When a folding tool snaps shut, this part stops it, with a blow estimated at 700 N. Heights are from the back of the 3 mm aluminium plate that holds it in a 4 mm through hole, whose axis is 5.2 mm along and 5.74 mm across from the tool's pivot. The tool, between heights 3.7 and 5.0, must come to rest with its straight flank 4.5 mm across from the pivot, and its round tail, of 6.3 mm radius, must swing past freely. A cap with its underside at 5.74 has a 1.6 mm hole, 1.1 deep, on the same axis, and must be kept from turning. The back must stay clear, the set is washed by hand, and 40,000 are needed a year.

The flank's place fixes the post: 5.74 less 4.5 leaves a radius of 1.24 mm, so it is 2.48 mm thick and clears the tail by 0.2.

The blow lands 1.45 mm above the post's root. 700 x 1.45 over a section modulus of 1.5 mm³ gives about 680 MPa, too much for soft stainless. I use 420, hardened to about 52 HRC, with a 0.3 mm radius at the root.

A post this slim would crush the aluminium if it were pressed in directly, so it stands on a foot 4.02 mm across and 2.8 long, sunk 0.1 mm at both faces of the plate.

Above the tool a cone narrows the post to a 1.58 mm tip. It enters the cap by 0.9 mm, which keys the cap and steadies the post. The pin is turned, hardened, then ground on foot, post and tip together, so that they share one axis.

CAD program (OpenSCAD, mm):

```openscad
// Stop pin. z = 0 is the foot's end, SEAT_SUNK inside the plate's back.

$fn = 96;

PLATE_T = 3;
END_PLAY = 0.04;
SEAT_SUNK = 0.1;
LEAD_IN = 0.2;
WASHER_T = 0.7;
STOP_D = 2.48;
STOP_FOOT = 4.02;
STOP_ROOT = 0.3;
KEY_D = 1.58;
KEY_IN = 0.9;
TANG_T = 1.3;  // the tool's tang is ground to this thickness round its pivot, where the washers bear
BUSH_L = TANG_T + END_PLAY;
STACK = 2 * WASHER_T + BUSH_L;  // from the plate to the cap
CAP_Z = PLATE_T + STACK;
FOOT_L = PLATE_T - 2 * SEAT_SUNK;
STOP_L = CAP_Z + KEY_IN - SEAT_SUNK;
KEY_L = KEY_IN + SEAT_SUNK;
KEY_CONE = (STOP_D - KEY_D) / 2;  // the cone under the tip lies between tang and cap

foot = STOP_FOOT / 2;
post = STOP_D / 2;
tip = KEY_D / 2;

module pin() {
    root_steps = $fn / 4;
    rotate_extrude()
        polygon(concat(
            [
                [0, 0],
                [foot - LEAD_IN, 0],
                [foot, LEAD_IN],
                [foot, FOOT_L]
            ],
            [
                for (i = [0 : root_steps])
                    let (a = 270 - 90 * i / root_steps)
                    [post + STOP_ROOT * (1 + cos(a)), FOOT_L + STOP_ROOT * (1 + sin(a))]
            ],
            [
                [post, STOP_L - KEY_L - KEY_CONE],
                [tip, STOP_L - KEY_L],
                [tip, STOP_L - LEAD_IN],
                [tip - LEAD_IN, STOP_L],
                [0, STOP_L]
            ]
        ));
}

pin();
```
